A knob on a switch must lock in each of five positions until someone lifts it. The pin that does this is screwed into the knob from below, 26 from its axis.

Depths below the knob's underside:

- M6 thread in the knob, 13 deep.
- A 2 mm pointer plate with a 6.2 hole lies against the knob and has to be clamped by the pin.
- Fixed index disc from 8 to 10, with 11 mm holes.
- The knob lifts by 8; the pin must then be clear of the disc.
- A round boss under the disc comes within 6 of the pin's axis.
- It should find its hole when the knob is let go 4° off.
- A hand may twist with 4 Nm against the lock. Outdoors; 500 a year.

Lift sets the length: the tip is 15 below the knob, so at full lift it is at 7, 1 mm above the disc.

The body is 10 across. That gives 0.5 of play in the 11 mm hole and clears the boss by 1. The tip narrows to 6 over 4.5 mm, so it enters up to 2.5 mm off centre, which at a radius of 26 is 5.5°. The cone ends just below the disc, and the lock bears on the full diameter.

The step from 10 to the M6 thread is the shoulder that clamps the pointer. An undercut 4.5 across lets the thread run out inside the plate. Round all over, the pin would give no tool a hold to tighten it, so a screwdriver slot runs across the tip, 1.2 wide and 1.5 deep. It ends 3.5 below the disc, so the lock still bears on the full diameter; thread locker then keeps the pin tight.

At 4 Nm the disc pushes with 154 N, at most 10 mm from the undercut's far end. Taken by the undercut alone, that is 1,540 / 8.95 = 172 MPa, which drawn brass stands. C360 rod is turned in one chucking, then slotted with a saw, and does not rust in the rain.

The model, in CadQuery:

```python
"""Latch pin, tip down. z runs upward, and the knob's underside is at z = 33."""

import cadquery as cq

PITCH = {3: 0.5, 5: 0.8, 6: 1, 8: 1.25, 10: 1.5, 12: 1.75}
UNDERCUT_DEPTH = 0.75
TAP_POINTER_T = 2
KNOB_Z = 33
TAP_POINTER_Z = KNOB_Z - TAP_POINTER_T
LATCH_D, LATCH_Z, LATCH_TIP_D, LATCH_TAPER = 10, 18, 6, 4.5
THREAD_D, THREAD_START, THREAD_END = 6, 44, KNOB_Z  # z of the thread's upper and lower ends
SLOT_W, SLOT_DEPTH = 1.2, 1.5  # across the tip, for a screwdriver; thread locker then holds the thread

depth = UNDERCUT_DEPTH * PITCH[THREAD_D]
root = THREAD_D - 2 * depth

LATCH_PIN = [
    (0, LATCH_Z),
    (LATCH_TIP_D / 2, LATCH_Z),
    (LATCH_D / 2, LATCH_Z + LATCH_TAPER),
    (LATCH_D / 2, TAP_POINTER_Z),
    # The thread with its chamfered tip, and the undercut between it and its shoulder.
    (root / 2, TAP_POINTER_Z),
    (root / 2, THREAD_END),
    (THREAD_D / 2, THREAD_END),
    (THREAD_D / 2, THREAD_START - depth),
    (root / 2, THREAD_START),
    (0, THREAD_START),
]

# Centred on the tip's face, so that half its height cuts into the pin
slot = cq.Workplane("XY", origin=(0, 0, LATCH_Z)).box(LATCH_D, SLOT_W, 2 * SLOT_DEPTH)

result = cq.Workplane("XZ").polyline(LATCH_PIN).close().revolve(360, (0, 0), (0, 1)).cut(slot)
```
